An airbag leaves the top of our unmanned aircraft through a hatch. Please design the frame that the hatch closes on and hinges from.

The datum is the middle of the opening's rear edge, on the outside of the skin. The opening in the 1.2 mm plastic shell is 110 mm wide and 240 long, with 18 mm corners. A notch 42 wide runs 9 mm further back for the hinge. The skin falls 12 mm from the centre line to the opening's sides. The hatch is 1.2 thick and must lie flush.

The hinge pin is 3 x 40 mm, 1 mm behind the datum and 0.6 above the skin. The hatch's barrel on it is 24 wide and 6.4 across, and swings 180 degrees. A bulkhead stands 246 mm ahead. From 93 to 217 mm ahead, the folded bag lies 4.5 mm under the skin. Leave it at least 90 x 200 to get out. We build 150 a year, for -25 to 45 °C.

This is a curved ring with hinge lugs on it, and sintering nylon makes both in one piece.

The ring is 3 mm thick and follows the shell's inside, 0.1 mm below it for glue. Its underside is then 4.3 mm under the skin, just clear of the bag. It reaches 7 mm outside the opening at the sides as a glue land, and 5 mm inside as a ledge. Shell and hatch are equally thick, so a hatch on that ledge lies flush within 0.1 mm. The window is 100 x 222 mm, more than the bag asks for.

The rear member is 32 mm wide, because the hinge stands on it. Two lugs, each 7.2 mm wide, hold the pin on both sides of the hatch's barrel, with 0.3 mm of play at each end. The pin is bonded in them. A relief between the lugs lets the barrel turn and the hatch fold right back. The front end stops 0.3 mm short of the bulkhead.

The part in CadQuery (millimetres):

```python
"""Hatch frame. x points to the right, y forward and z up; the datum, the middle of the opening's rear edge on the skin, lies at (0, -62, 126)."""

import math
import cadquery as cq

BOND = 0.1
HULL_WALL = 1.2
HULL = [(-870, 3, 33, 27, 30, 2, 2), (-785, 33, 51, 2, 24, 1.9, 2.1), (-685, 61, 71, -27, 12, 1.9, 2.2), (-580, 86, 92, -53, 0, 1.9, 2.3),
        (-468, 106, 110, -73, 0, 1.9, 2.4), (-380, 117, 120, -87, 0, 1.9, 2.5), (-250, 128, 127, -106, 0, 1.9, 2.6), (-120, 134, 127, -122, 0, 1.9, 2.7),
        (0, 136, 124, -128, 0, 1.9, 2.7), (105, 134, 120, -126, 0, 2, 2.7), (190, 124, 116, -114, 0, 2.1, 2.5), (245, 112, 111, -82, 10, 2.1, 2.3),
        (300, 98, 106, -36, 22, 2.1, 2.2), (360, 81, 99, -21, 32, 2.1, 2.1), (420, 62, 91, -12, 38, 2, 2), (470, 44, 84, -4, 40, 2, 2)]
HULL_LEAN = 0.03  # draft of the sides
FIREWALL = (184, 6)
HATCH_X = 55
HATCH_REAR = -62
HATCH_FRONT = 178
HATCH_R = 18
HATCH_HINGE_Z = 126.6


def block(x0, x1, y0, y1, z0, z1, r, along="|Z"):
    """A box between two corners; r rounds its edges along one axis."""
    box = cq.Workplane("XY", origin=(x0, y0, z0)).box(x1 - x0, y1 - y0, z1 - z0, centered=False)
    return box.edges(along).fillet(r)


def steps(a, b, count):
    return [a + (b - a) * k / count for k in range(count + 1)]


def between(rows, at):
    """The row at that first value, on curves through the given rows that never overshoot them."""
    k = min(max(sum(r[0] <= at for r in rows) - 1, 0), len(rows) - 2)
    rate = lambda i, c: (rows[i + 1][c] - rows[i][c]) / (rows[i + 1][0] - rows[i][0])

    def slope(i, c):
        p, q = rate(max(i - 1, 0), c), rate(min(i, len(rows) - 2), c)
        return 2 * p * q / (p + q) if p * q > 0 else 0

    h = rows[k + 1][0] - rows[k][0]
    t = (at - rows[k][0]) / h
    return [(1 + 2 * t) * (1 - t) ** 2 * rows[k][c] + t * (1 - t) ** 2 * h * slope(k, c) + t * t * (3 - 2 * t) * rows[k + 1][c] + t * t * (t - 1) * h * slope(k + 1, c)
            for c in range(1, len(rows[0]))]


def curve(points):
    return cq.Edge.makeSpline(points, parameters=list(range(len(points))))


def loop(outer, inner):
    """A closed wire: a spline through each run of points, and a straight line across each gap."""
    return cq.Wire.assembleEdges([
        curve(outer),
        cq.Edge.makeLine(outer[-1], inner[0]),
        curve(inner),
        cq.Edge.makeLine(inner[-1], outer[0]),
    ])


def hull_skin(y, angle):
    half, top, bottom, mid, above, below = between(HULL, y)
    c, s = math.cos(math.radians(angle)), math.sin(math.radians(angle))
    n, high = (above, top - mid) if s >= 0 else (below, mid - bottom)
    r = (abs(c) ** n + abs(s) ** n) ** (-1 / n)
    return half * r * c * (1 - HULL_LEAN * abs(r * s)), mid + high * r * s


def hull_normal(y, angle):
    (x0, z0), (x1, z1), (x2, z2), (x3, z3) = hull_skin(y, angle - 0.2), hull_skin(y, angle + 0.2), hull_skin(y - 0.5, angle), hull_skin(y + 0.5, angle)
    return cq.Vector(x3 - x2, 1, z3 - z2).cross(cq.Vector(x1 - x0, 0, z1 - z0)).normalized()


def hull_point(y, angle, depth=0):
    """The point of station y at an angle from the right side (90 is the top), at a depth under the skin."""
    (x, z), n = hull_skin(y, angle), hull_normal(y, angle)
    run = depth / (1 - n.y ** 2)
    return cq.Vector(x - run * n.x, y, z - run * n.z if angle % 180 else z)


def hull_arc(y, a, b, depth, count=16):
    """Points round station y."""
    return [hull_point(y, v, depth) for v in steps(a, b, count)]


def stations(y0, y1):
    return steps(y0, y1, max(round(abs(y1 - y0) / 30), 2))


def hull_layer(y0, y1, a, b, outer, inner):
    """The layer between two depths under the skin."""
    return cq.Solid.makeLoft([loop(hull_arc(y, a, b, outer), hull_arc(y, a, b, inner)[::-1]) for y in stations(y0, y1)])


HATCH_HINGE = (HATCH_REAR - 1, HATCH_HINGE_Z)

y, z = HATCH_HINGE
crown = hull_layer(HATCH_REAR - 24, FIREWALL[0] + 4, 55, 125, HULL_WALL + BOND, 4.3)
part = (
    cq.Workplane(obj=crown)
    .intersect(block(-HATCH_X - 7, HATCH_X + 7, HATCH_REAR - 18, FIREWALL[0] - 0.3, 50, 150, HATCH_R))
    .cut(block(-HATCH_X + 5, HATCH_X - 5, HATCH_REAR + 14, HATCH_FRONT - 4, 50, 150, HATCH_R - 5))
    .union(block(-19.5, 19.5, y - 7, y + 3.5, z - 7, z - 2.4, 1.5, "|X"))
    .union(block(-19.5, 19.5, y - 3.4, y + 3.4, z - 6, z + 3.4, 3, "|X"))  # hinge lugs
)

# x forward, y up, z to the right
gap = (
    cq.Workplane("YZ")
    .polyline([(y - 3.7, z + 5), (y - 3.7, z - 4), (y + 3.5, z - 4), (y + 3.5, z - 8), (y + 17, z - 8), (y + 17, z + 5)])
    .close()
    .extrude(12.3, both=True)
)
pin = cq.Workplane("YZ").center(y, z).circle((3 + BOND) / 2).extrude(21, both=True)

result = part.cut(gap).cut(pin)
```
